This is what visitors look at: the front of a life-size robot head, up to 150 mm wide. It must come off with a screwdriver so that students can add eyes, brows and lips behind it.

Positions are from the head's middle line and up from the nod axis. Six M3 spacers hold the part 6 mm in front of an inner plate, at ±53.5 / 82, ±56 / 11 and ±46.5 / −17. A nose 3 mm thick stands through it on the middle line, from −8.5 to 33. The moving chin is 64.5 mm wide with its top at −41.5, and swings down out of the mouth.

Keep these places open:

- eyes of 45 mm at ±31 / 45.5
- brow drives, 13 mm round, at ±26 / 78, with a 5 mm lug reaching 9 mm toward the middle
- lip drives, 13.5 mm round, at ±22 / −41, with the same lug upward
- a pin hole of 2.2 mm at 0 / −37.5, over the mouth, which pairs with one in the chin at −44

It sees only light knocks. Twenty a year.

With only knocks to bear, a flat 3 mm plywood plate is enough, and a laser cuts all its openings in one pass.

The face is 130 mm wide with 15 mm upper corners, and narrows below the eyes into jowls. The mouth is 67 mm wide and its top is at −40. That leaves the chin 1.25 mm on each side and 1.5 mm above.

The eye holes are 45.5 mm. The brow and lip holes are keyholes, 13.5 and 14 mm round, with a slot 5.5 mm wide for the lug. The lip pair opens into the mouth. The bridge from brow to eye is about 3.4 mm wide.

The nose's slot is 3.2 mm wide and longer than the nose, from −10.5 to 37, so the face slips over it from the front. Six 3.2 mm holes take the screws. The narrow jowls have a price: only about 1.4 mm of wood is left outside the two lowest holes.

CAD program (CadQuery, mm):

```python
"""Outer face."""

import cadquery as cq

PLY = 3  # set to the measured sheet before cutting: the nose's slot follows it
PLAY = 0.2  # of the nose in its slot
PIN_HOLE = 2.2  # the least hole that the laser cuts in this plywood
M3_CLEAR = 3.2
FACE_W = 130
FACE_TOP = 90.5
FACE_CORNER = 15
JOWL = [(FACE_W / 2, 10), (54, -7), (47.5, -24), (45.5, -38), (45, -51)]
MOUTH_W, MOUTH_TOP, MOUTH_BOTTOM = 67, -40, -55.5
FACE_SCREWS = [(53.5, 82), (56, 11), (46.5, -17)]
EYE_D, EYE_AT = 45.5, (31, 45.5)
BROW_D, BROW_AT, LIP_D, LIP_AT, KEY_W, KEY_L = 13.5, (26, 78), 14, (22, -41), 5.5, 9.5
NOSE_SLOT = (-10.5, 37)


def pairs(*places):
    return [(s * x, y) for x, y in places for s in (-1, 1)]


def face_blank():
    """Outline, eyes and spacer holes."""
    return (
        cq.Workplane("XY")
        .moveTo(0, FACE_TOP)
        .lineTo(FACE_W / 2, FACE_TOP)
        .lineTo(*JOWL[0])
        .threePointArc(JOWL[1], JOWL[2])
        .threePointArc(JOWL[3], JOWL[4])
        .lineTo(MOUTH_W / 2, MOUTH_BOTTOM)
        .lineTo(MOUTH_W / 2, MOUTH_TOP)
        .lineTo(0, MOUTH_TOP)
        .close()
        .extrude(PLY)
        .edges("|Z and >X and >Y")
        .fillet(FACE_CORNER)
        .mirror("YZ", union=True)
        .pushPoints(pairs(EYE_AT))
        .circle(EYE_D / 2)
        .cutBlind(PLY)
        .pushPoints(pairs(*FACE_SCREWS))
        .circle(M3_CLEAR / 2)
        .cutBlind(PLY)
    )


result = (
    face_blank()
    .pushPoints(pairs(BROW_AT))
    .circle(BROW_D / 2)
    .cutBlind(PLY)
    .pushPoints(pairs((BROW_AT[0] - KEY_L / 2, BROW_AT[1])))
    .rect(KEY_L, KEY_W)
    .cutBlind(PLY)
    .pushPoints(pairs(LIP_AT))
    .circle(LIP_D / 2)
    .cutBlind(PLY)
    .pushPoints(pairs((LIP_AT[0], LIP_AT[1] + KEY_L / 2)))
    .rect(KEY_W, KEY_L)
    .cutBlind(PLY)
    .pushPoints([(0, sum(NOSE_SLOT) / 2)])
    .rect(PLY + PLAY, NOSE_SLOT[1] - NOSE_SLOT[0])
    .cutBlind(PLY)
    .pushPoints([(0, MOUTH_TOP + 2.5)])
    .circle(PIN_HOLE / 2)
    .cutBlind(PLY)
)
```
